At the back of a robot's elbow motor, one piece closes the case, carries the shaft's rear bearing and bears the brake. Heights are from the case's end face; plus is toward the brake.

- Case: 76.1 mm bore (H6, so up to 76.119 mm), 87 mm outside, three M3 threads on 81.5 mm from 30°. The fit must have no play.
- Bearing 30 × 42 × 7 mm, from −6 to +1 mm. It holds the shaft both ways against 160 N.
- A 33 mm snap ring on the shaft, just behind the bearing, is fitted from the brake's side.
- Rotor ends at −9.5 mm. Winding ends at −5 mm, 51 mm inside, 72 mm outside.
- Brake, 2.5 N m: seat at +5 mm, three M3 on 53 mm from 90°.
- Three M3 posts on 80 mm from 60° bring heat from the electronics.
- Motor leads, in a 6.5 mm grommet hole, at radius 33.5 mm, 120°.
- 400 a year.

The bearing must sit true to the case, so pilot and bearing seat are turned in one chucking. 6061 passes the posts' heat on to the case.

A 76.13 mm pilot, 3.5 mm long, is a light press in the 76.1 mm bore and stops 1.5 mm short of the winding, which leaves room for its leads. But the pilot is drawn to h6, so it can be 76.111 mm, and 0.008 mm loose in the widest bore, 76.119 mm. That misses the need for no play: its limits must change to 76.12 and 76.14 mm, which are tight even there.

The bearing needs more length than the plate has, so its seat goes on in a boss inside the winding. At 47 mm outside the boss clears the copper by 2 mm and has 2.5 mm of wall. It ends 1 mm from the rotor.

One side of the bearing stands on a shoulder, the other on a snap ring in a groove 0.5 mm deep. There 160 N gives 160 / (π × 42 × 0.5) = 2.4 MPa. The shoulder's 37 mm bore lets the shaft's snap ring through.

The 5 mm plate gives brake screws and posts their threads.

The part in FreeCAD (millimetres):

```python
"""Rear flange 25. The case's end face lies at z = 76.5; +z is toward the brake."""

import math
import FreeCAD as App
import Part
from FreeCAD import Vector

CLEAR = {2: 2.4, 3: 3.4, 4: 4.5, 5: 5.5, 6: 6.6, 8: 9}
BOND = 0.1
CASE_PRESS = 0.03  # the rear flange's pilot in the motor case: a rigid wave generator allows its bearings no float
OUTPUT_Z = -7
RECESS_H = 1
CASE_PILOT_H = 3.5
LEAD_ROOM = 1.5  # between the winding and the rear flange
CIRCLIP_T = 1
CIRCLIP_GROOVE = 1.1
CIRCLIP_DEPTH = 0.5
SNAP_RING_PLAY = 0.05
SNAP_RING_ROOM = 2.5  # its groove and the land behind it
PILLAR_ANGLE = 60
CASE_SCREW_ANGLE = 30
MOTOR_LEAD_ANGLE = 120

ring_h = 26
spline_h = 9
case_d = 87
case_screws = 3
stator_d = 76
stack = 22
winding = 4.5
bearing = (30, 42, 7)  # bore, outside, width
seal = (37, 4)  # outside, width
back_t = 5
brake_pcd = 53
brake_screws = (3, 20, 3)  # thread, length, count
lead_r = 33.5
lead_hole = 6.5
pillar_pcd = 80

case_pcd = (case_d + stator_d) / 2
spline_z = OUTPUT_Z + ring_h
case_z = spline_z + spline_h
washer_z = case_z + RECESS_H + seal[1]
rotor_z = washer_z + bearing[2] + winding + 0.5
boss_z = rotor_z + stack + 1
rear_z = boss_z + SNAP_RING_ROOM
rear_top = rear_z + bearing[2]
bore_groove = rear_z - CIRCLIP_T - SNAP_RING_PLAY
case_bore = stator_d + BOND
case_end = rotor_z + stack + winding + LEAD_ROOM + CASE_PILOT_H
brake_z = case_end + back_t


def chamfered(points):
    """(diameter, z) corners; a third number is the chamfer of that corner."""
    out = []
    for before, p, after in zip([points[-1], *points], points, [*points[1:], points[0]]):
        for q in (before, after) if len(p) > 2 else ():
            f = p[2] / math.dist((p[0] / 2, p[1]), (q[0] / 2, q[1]))
            out.append((p[0] + (q[0] - p[0]) * f, p[1] + (q[1] - p[1]) * f))
        if len(p) == 2:
            out.append(p)
    return out


def section(points):
    """The half section of a round piece, from (diameter, z) corners."""
    corners = [Vector(d / 2, 0, z) for d, z in chamfered(points)]
    return Part.Face(Part.makePolygon(corners + corners[:1]))


def circle_of(pcd, count, z, start=0.0):
    """Places on a bolt circle."""
    angles = [math.radians(start + 360 * k / count) for k in range(count)]
    return [Vector(pcd / 2 * math.cos(a), pcd / 2 * math.sin(a), z) for a in angles]


def drill(places, d, depth):
    """Like holes, as the cylinders to cut."""
    return [Part.makeCylinder(d / 2, depth + 0.3, p - Vector(0, 0, depth)) for p in places]


def rear_flange_profile():
    """Its bearing locates the shaft against the wave generator's thrust, both ways: each ring lies between a shoulder and a snap ring."""
    seat, pilot, inner_face = bearing[1], case_bore + CASE_PRESS, case_end - CASE_PILOT_H
    return [(seal[0], rear_top), (seat, rear_top), (seat, boss_z, 0.3), (seat + 5, boss_z), (seat + 5, inner_face), (pilot, inner_face, 0.3), (pilot, case_end),
            (case_d, case_end), (case_d, brake_z), (seal[0], brake_z)]


def rear_flange_holes():
    through = back_t + CASE_PILOT_H + 0.5
    return [*drill(circle_of(case_pcd, case_screws, brake_z, CASE_SCREW_ANGLE), CLEAR[3], through),
            *drill(circle_of(2 * lead_r, 1, brake_z, MOTOR_LEAD_ANGLE), lead_hole, through),
            *drill(circle_of(pillar_pcd, 3, brake_z, PILLAR_ANGLE), 3, through),
            *drill(circle_of(brake_pcd, 3, brake_z, 90), brake_screws[0], through)]


flange = section(rear_flange_profile()).revolve(Vector(0, 0, 0), Vector(0, 0, 1), 360)
groove = Part.makeCylinder(bearing[1] / 2 + CIRCLIP_DEPTH, CIRCLIP_GROOVE, Vector(0, 0, bore_groove))
flange = flange.cut([groove, *rear_flange_holes()])

result = flange
Part.show(result)
```
